Design the pivot joint of a rover's suspension arm. It joins two leg tubes and swings on a fixed axle; two are made a year.

All positions are from the pivot axis:

- Tubes 40 mm high, 35 mm wide, 2 mm wall. One runs forward and one back, both 32.7° below horizontal; they begin 58 mm out. Their 5.5 mm cross holes are 15 mm from the tube end, 10 mm either side of the centre line.
- Two bearings, 20 × 42 × 12 mm, whose outer rings turn with the arm. Spacers 11 mm long, one between the inner rings and one between the outer rings, hold them apart.
- A plate lies on each side, flush with the tubes' sides. The outer one has six 4.5 mm holes on a 27 mm radius, the first toward the front.
- A fixed rubber stop, 24 mm in diameter, is centred 52.8 mm below the pivot. It must meet the arm at 20° of swing either way.
- Load: 245 N upward, and a tilting moment of 74 Nm when the wheels skid sideways.
- Dusty ground.

The tilting moment decides the bearing layout. I put the bearings at the two faces of a 35 mm thick node, 23 mm between centres: 74 Nm / 0.023 m = 3.2 kN each, plus 0.12 kN of the upward load, against a static rating of about 5 kN.

The node is milled from 6061-T6. Its 41.98 mm bore runs straight through, so both seats are cut in one pass and line up. The side plates keep the bearings in.

Two spigots, 35.7 × 30.7 mm and 30 mm long, fit the tubes with 0.3 mm of play. M5 bolts pass through tube, spigot and plates. Six M4 threads, 10 mm deep, take the outer plate.

Below the bore the two legs meet in a 16 mm radius, which leaves 5.8 mm of wall. Beyond it, each leg's underside is flat where the rubber stop lands, 42 mm along the leg.

The part in build123d (millimetres):

```python
"""Rocker node, drawn lying on its side: the pivot axis is z, y points up, and the outer plate's face is at +z."""

import math
from build123d import *

PITCH = {3: 0.5, 4: 0.7, 5: 0.8, 6: 1, 8: 1.25}
TAP_DRILL = {3: 2.5, 4: 3.3, 5: 4.2, 6: 5, 8: 6.8}
CLEAR = {2.9: 3.3, 3: 3.4, 4: 4.5, 4.2: 4.6, 5: 5.5, 6: 6.6, 8: 9}
LEAD_IN = 0.5
SEAT_GRIP = 0.02
BEARINGS = {6002: (15, 20.4, 32, 9), 6004: (20, 27, 42, 12), 61810: (50, 57, 65, 7)}  # bore, inner ring, outside, width
WHEEL_R = 140
WHEEL_PITCH = 365
LEG_W = 35
LEG_H = 40
LEG_WALL = 2
ROCKER_Y = 30
ROCKER_Z = 355
ROCKER_SLOPE = math.degrees(math.atan2(ROCKER_Z - WHEEL_R, WHEEL_PITCH - ROCKER_Y))
SPIGOT_W, SPIGOT_H, SPIGOT_L = LEG_W - 2 * LEG_WALL - 0.3, LEG_H - 2 * LEG_WALL - 0.3, 30  # 0.3 of play in the tube
LEG_SCREW_AT, LEG_SCREW_OFF = 15, 10
CUTTER_R = 7
ROCKER_REACH = 58
ROCKER_TOP = 32
ROCKER_TOP_W = 50
ROCKER_SCREW_R = 27


def turned(point, angle):
    """A point of a sketch, turned about the origin; a corner radius is kept."""
    c, s = math.cos(math.radians(angle)), math.sin(math.radians(angle))
    return (point[0] * c - point[1] * s, point[0] * s + point[1] * c, *point[2:])


def mirrored(corners):
    """The corners of a right half, and back through their mirror images."""
    return [*corners, *((-x, *rest) for x, *rest in reversed(corners) if abs(x) > 1e-6)]


def ring_of(radius, count, start=0):
    return [turned((radius, 0), start + 360 * k / count) for k in range(count)]


def outline(corners, plane=Plane.XY, radius=0):
    """A sketch through corners (x, y) or (x, y, radius)."""
    if sum(a[0] * b[1] - a[1] * b[0] for a, b in zip(corners, [*corners[1:], corners[0]])) < 0:
        corners = corners[::-1]
    with BuildSketch(plane) as sketch:
        Polygon(*(c[:2] for c in corners), align=None)
        for x, y, *own in corners:
            if size := own[0] if own else radius:
                fillet(sketch.vertices().sort_by_distance((x, y, 0))[0], size)
    return sketch.sketch


def drill(spots, d, depth=None):
    with Locations(*spots):
        Hole(d / 2, depth)


def tap(spots, d, depth):
    """Blind threads; the core hole runs three pitches deeper."""
    drill(spots, d, depth)
    drill(spots, TAP_DRILL[d], depth + 3 * PITCH[d])


def at_height(points, z):
    return [(x, y, z) for x, y in points]


def spigot_corners(reach, blend=8):
    """A spigot along +x in side view, from its lower root round the tip to its upper root."""
    upper = [(reach + SPIGOT_L, SPIGOT_H / 2 - 1), (reach + SPIGOT_L - 1.5, SPIGOT_H / 2), (reach - 2.5, SPIGOT_H / 2, CUTTER_R)]
    if blend:
        upper.append((reach - blend, LEG_H / 2))
    return [(x, -y, *r) for x, y, *r in reversed(upper)] + upper


def spigot_step(reach, width, angle):
    """What is milled off both sides of a spigot: a shoulder for the tube, and a lead-in."""
    tip = reach + SPIGOT_L
    upper = [(reach, width), (reach, SPIGOT_W / 2), (tip - 1, SPIGOT_W / 2), (tip + 1, SPIGOT_W / 2 - 2)]
    return outline([*upper, *((x, -y) for x, y in reversed(upper)), (tip + 2, -width), (tip + 2, width)], Plane.XZ.rotated((0, 0, angle)))


def spigot_screws(reach, angle=0):
    return [turned((reach + LEG_SCREW_AT, side * LEG_SCREW_OFF), angle) for side in (1, -1)]


def vee_corners(reach, slope, top, bottom):
    """A node with two legs that slope down to the left and the right."""
    return mirrored([*bottom, *(turned(corner, -slope) for corner in spigot_corners(reach)), *top])


ROCKER_BORE = BEARINGS[6004][2] - SEAT_GRIP
ROCKER_CROTCH = (0, -LEG_H / 2 / math.cos(math.radians(ROCKER_SLOPE)), 16)
ROCKER_LEGS = (-ROCKER_SLOPE, 180 + ROCKER_SLOPE)
ROCKER_SCREWS = ring_of(ROCKER_SCREW_R, 6)
ROCKER_BOLTS = [spot for angle in ROCKER_LEGS for spot in spigot_screws(ROCKER_REACH, angle)]


def rocker_node_corners():
    return vee_corners(ROCKER_REACH, ROCKER_SLOPE, [(ROCKER_TOP_W / 2, ROCKER_TOP, 10)], [ROCKER_CROTCH])


with BuildPart() as node:
    extrude(outline(rocker_node_corners()), LEG_W / 2, both=True)
    for angle in ROCKER_LEGS:
        extrude(spigot_step(ROCKER_REACH, LEG_W, angle), LEG_H * 0.6, both=True, mode=Mode.SUBTRACT)
    with Locations((0, 0, LEG_W / 2)):
        CounterSinkHole(ROCKER_BORE / 2, ROCKER_BORE / 2 + LEAD_IN, counter_sink_angle=90)
    drill(ROCKER_BOLTS, CLEAR[5])
    tap(at_height(ROCKER_SCREWS, LEG_W / 2), 4, 10)

result = node.part
```
